At each end of a clamped row of electrode ears, one conducting block has to join three ears of different heights. It is used at both ends, turned round.

Measured from the middle ear's centre plane and the ears' common top edge:
- Inner ear: flat face at −25.75 mm, 35 mm high.
- Middle ear: 2.5 ±0.01 mm thick, 17 mm high, to be gripped. At its root, 1 mm outside the block, a 5 mm radius fills the corner under it.
- Outer ear: flat face at +25.75 mm, 17 mm high.
- All reach 42 mm along the block.
- Two 8 mm rods cross the ears 10 mm below the top, 22 mm apart, centred on the 42 mm, and clamp with 300 N in all.

It works in vacuum, silane, ammonia plasma and hydrofluoric acid, up to 550 °C. 2,000 a year.

One milled piece of purified isostatic graphite, 51.5 mm wide, spans the two outer contacts, and a slot takes the middle ear. The slot is 2.51 mm wide and 17 mm deep. With ears picked for 0 to 0.02 mm of play, the rods bend it shut on the ear.

On the outer side only the top 17 mm meets an ear, so the rest is cut away, with a 30° bevel leading down to the full-height inner part.

The slot's floor is level for 30 mm, then falls at 45° by 6 mm at both ends. That clears the radius under the ear, whichever way round the block is fitted.

The price is a thin neck between slot and bevel: about 3.6 mm along the level floor, and only 0.6 mm at the extreme ends. The ear must therefore slide in freely and never be forced, and those ends may chip in handling.

The part in CadQuery (millimetres):

```python
"""Wide bevelled block. Its slot takes a notched ear; the floor falls at both ends to clear the notch's radius.

x = 0 is the middle ear's centre plane; z = 0 is the block's mid-height, 17.5 mm below the ears' top edge.
"""

from math import radians, tan
import cadquery as cq

PLATE_T = 2.5
GAP = 11
PITCH = PLATE_T + GAP
EDGE = 10
EAR_H = 35
NOTCHED_H = 17
ROD_STEP = 22
ROD_HOLE = 8.4
BLOCK_L = ROD_STEP + 2 * EDGE
SMALL_R = 2
WIDE_W = 4 * PITCH - PLATE_T
ROD_Z = EAR_H / 2 - EDGE
SLOT_W = PLATE_T + 0.01  # plates are picked for 0 to 0.02 of play; the rods bend the slot shut, with 30 N or more on its ear
BEVEL_X, BEVEL_ANGLE, SLOT_CHAMFER = -5, 30, 6  # BEVEL_X: the bevel's lower edge, from the block's middle
SHOULDER_X = BEVEL_X + (EAR_H - NOTCHED_H) * tan(radians(BEVEL_ANGLE))
SHOULDER_Z = EAR_H / 2 - NOTCHED_H


def bevelled_block(width):
    """The end of the row, cut away below on its outer side (+x)."""
    bevel = (
        cq.Workplane("XZ")
        .polyline([(BEVEL_X, -EAR_H / 2), (SHOULDER_X, -EAR_H / 2), (SHOULDER_X, SHOULDER_Z)])
        .close()
        .extrude(BLOCK_L / 2, both=True)
    )
    outer = (
        cq.Workplane("YZ", origin=(SHOULDER_X, 0, SHOULDER_Z + NOTCHED_H / 2))
        .rect(BLOCK_L, NOTCHED_H)
        .extrude(width / 2 - SHOULDER_X)
        .edges("|X")
        .fillet(SMALL_R)  # its radii end square at the bevel
    )
    rods = (
        cq.Workplane("YZ", origin=(0, 0, ROD_Z))
        .rarray(ROD_STEP, 1, 2, 1)
        .circle(ROD_HOLE / 2)
        .extrude(width, both=True)
    )
    return (
        cq.Workplane("YZ", origin=(-width / 2, 0, 0))
        .rect(BLOCK_L, EAR_H)
        .extrude(width / 2 + SHOULDER_X)
        .edges("|X")
        .fillet(SMALL_R)
        .cut(bevel)
        .union(outer)
        .cut(rods)
    )


slot = (
    cq.Workplane("YZ")
    .polyline([
        (-BLOCK_L / 2, SHOULDER_Z - SLOT_CHAMFER),
        (-BLOCK_L / 2 + SLOT_CHAMFER, SHOULDER_Z),
        (BLOCK_L / 2 - SLOT_CHAMFER, SHOULDER_Z),
        (BLOCK_L / 2, SHOULDER_Z - SLOT_CHAMFER),
        (BLOCK_L / 2, EAR_H),
        (-BLOCK_L / 2, EAR_H),
    ])
    .close()
    .extrude(SLOT_W / 2, both=True)
)

result = bevelled_block(WIDE_W).cut(slot)
```
